We need the cross rail that closes each end of a small rover's floor frame. Take the middle of the rail as datum.

- It fits between two side rails whose inner faces are 320 mm apart. An M5 screw comes through each side rail on the rail's axis and reaches 15 mm into it.
- Two lengthwise rails, 20 mm square, butt against its inner face at 60 mm left and right. An M5 screw passes through our rail at mid height into the end of each.
- At the rear end only, one more M5 bolt passes through at the middle and holds the foot of a mast.
- Top and bottom must lie flush with the 20 mm high neighbours, since a floor sheet rests on top.

Worst load is 420 N downward from one lengthwise rail, shocks included. It works outdoors in dust. Two are needed a year.

The screws at the ends come in along the axis, so the rail needs metal in its middle. A plain square tube has none there and would want inserts. I take 20 x 20 slot profile in 6063-T6, whose 4.2 mm core takes an M5 thread directly. It is tapped 18 mm deep at both ends, 3 more than the screws reach.

The rail is sawn to 320 mm and drilled in a jig. Three 5.5 mm holes cross it at -60, 0 and 60. They lie at mid height, where bending stress is lowest. The front rail doesn't use the middle hole, but one drilling pattern then serves both ends.

420 N at 100 mm from one end gives 420 × 100 × 220 / 320 = 28,900 N mm. Over a section modulus of about 760 mm³ that is 38 MPa, which is low for this alloy.

The model, in FreeCAD:

```python
"""End rail."""

import math
import FreeCAD as App
import Part
from FreeCAD import Vector

X = Vector(1, 0, 0)
Y = Vector(0, 1, 0)
BOTH = (-1, 1)
CLEAR = {3: 3.4, 4: 4.5, 5: 5.5, 6: 6.6}  # ISO 273 clearance holes
TUBE = 20
SLOT_CORE = 4.2
SLOT_SIDE = [(10, -10), (10, -3), (8.2, -3), (8.2, -5.5), (6.7, -5.5), (4, -2.8), (4, 2.8), (6.7, 5.5), (8.2, 5.5), (8.2, 3), (10, 3)]  # 20 x 20 profile, slot 6


def sin(angle):
    return math.sin(math.radians(angle))


def cos(angle):
    return math.cos(math.radians(angle))


def drill(shape, points, way, d, depth):
    return shape.cut([Part.makeCylinder(d / 2, depth, p, way) for p in points])


def slot_outline():
    """The 20 x 20 profile."""
    return [(round(x * cos(a) - y * sin(a), 2), round(x * sin(a) + y * cos(a), 2)) for a in range(0, 360, 90) for x, y in SLOT_SIDE]


def slot_profile(length):
    """Slot profile along x."""
    points = [Vector(-length / 2, y, z) for y, z in slot_outline()]
    profile = Part.Face(Part.makePolygon(points + points[:1]))
    bar = profile.extrude(X * length)
    return drill(bar, [Vector(-length / 2, 0, 0)], X, SLOT_CORE, length)


def tap_core(shape, length, ends=BOTH):
    for end in ends:
        shape = drill(shape, [Vector(end * length / 2, 0, 0)], Vector(-end, 0, 0), 5, 18)
    return shape


FRAME_Y = 180
CROSS_LENGTH = 2 * (FRAME_Y - TUBE)
KEEL_Y = 60


def across(shape, xs, d):
    """Holes along y through a tube that lies along x."""
    return drill(shape, [Vector(x, -TUBE / 2, 0) for x in xs], Y, d, TUBE)


def make_end_rail():
    rail = slot_profile(CROSS_LENGTH)
    rail = tap_core(rail, CROSS_LENGTH)
    rail = across(rail, [-KEEL_Y, 0, KEEL_Y], CLEAR[5])
    return rail.removeSplitter()


result = make_end_rail()
Part.show(result)
```
